A servo motor's stator core is a stack of identical sheets, 170 mm long. Design the sheet.

- Twelve coils, one to a tooth, face an eight-pole rotor that is 117.4 mm across and needs at least 1 mm of air all round.
- Each tooth carries about 4.1 mWb, at up to 133 Hz.
- Each coil has 82 turns of 1.18 mm wire, laid by a needle that needs 5 mm between neighbouring coils. Slot paper is 0.25 mm thick.
- A housing with a 194 mm bore is shrunk on, and wants 0.3 mm of interference.
- A 6 mm pin comes in from outside, over the middle of one tooth, and reaches to 94 mm from the axis.
- 5,000 stacks a year, or 1.7 million sheets.

At 1.7 million sheets a year a progressive die pays. The strip is 0.5 mm M400-50A, thin enough for 133 Hz, and comes coated with bonding varnish.

The outside is 194.3 mm for the shrink fit. The bore is 120 mm, which leaves 1.3 mm of air. Teeth 17 mm wide carry 4.1 mWb / (17 x 170 mm²) = 1.4 T. Neighbouring teeth are 120° apart in phase, so the yoke between them peaks at 1/√3 of a tooth's flux, or 2.4 mWb. It is 8.1 mm at its thinnest: 1.7 T. That is past the steel's knee, but only behind the middle of each slot; at the slot's corners the yoke is 10.7 mm thick and carries 1.3 T.

The slot's sides run parallel to the teeth, so each coil sits on a straight core. Its floor is square to each tooth, 86 mm from the axis. Beside a tooth that leaves about 180 mm² for the coil, after paper and needle gap, against 90 mm² of copper. The slot's mouth is 4 mm wide, for the needle and wire.

One notch, 6.2 mm wide and about 3.6 mm deep, clocks the sheets in the stack and takes the pin.

The model, in FreeCAD:

```python
"""Lamination."""

import math
import FreeCAD as App
import Part
from FreeCAD import Vector

DOWEL_D = 6
SHEET = 0.5
STATOR_D, STATOR_BORE, SHRINK_FIT = 194, 120, 0.3               # the housing goes on at 150 C; at 100 C the fit is still 0.12 tight, and holds over 3,000 N m
TEETH, TOOTH_W, TOOTH_NECK, YOKE_AT = 12, 17, 64.5, 86
MOUTH_W, MOUTH_AT = 4, 62.5
NOTCH_W = DOWEL_D + 0.2
NOTCH_DEPTH = 3.5

ORIGIN, Z = Vector(0, 0, 0), Vector(0, 0, 1)


def polar(radius, degrees):
    return radius * math.cos(math.radians(degrees)), radius * math.sin(math.radians(degrees))


def mirrored(points):
    return [(x, -y) for x, y in points]


def slot_outline():
    """Corners of the slot that lies on +x, from one side of its mouth round to the other."""
    def flank(along):
        return polar(math.hypot(along, TOOTH_W / 2), math.degrees(math.atan2(TOOTH_W / 2, along)) - 180 / TEETH)
    side = [(MOUTH_AT, -MOUTH_W / 2), flank(TOOTH_NECK), flank(YOKE_AT)]
    return [*side, (YOKE_AT / math.cos(math.pi / TEETH), 0), *mirrored(side[::-1])]


def slot_punch():
    inside = STATOR_BORE / 2 - 2
    corners = [(inside, -MOUTH_W / 2), *slot_outline(), (inside, MOUTH_W / 2)]
    points = [Vector(x, y, 0) for x, y in corners]
    return Part.Face(Part.makePolygon(points + points[:1])).extrude(Vector(0, 0, SHEET))


# the seams of the two cylinders lie in the notch and in a slot, where they are cut away
sheet = Part.makeCylinder((STATOR_D + SHRINK_FIT) / 2, SHEET).rotated(ORIGIN, Z, 90)
bore = Part.makeCylinder(STATOR_BORE / 2, SHEET).rotated(ORIGIN, Z, 180 / TEETH)

punch = slot_punch()
slots = [punch.rotated(ORIGIN, Z, (i + 0.5) * 360 / TEETH) for i in range(TEETH)]

# clocks the sheets in the stack, and the stack in the housing
notch = Part.makeBox(NOTCH_W, 2 * NOTCH_DEPTH, SHEET, Vector(-NOTCH_W / 2, STATOR_D / 2 - NOTCH_DEPTH, 0))

result = sheet.cut([bore, *slots, notch])
Part.show(result)
```
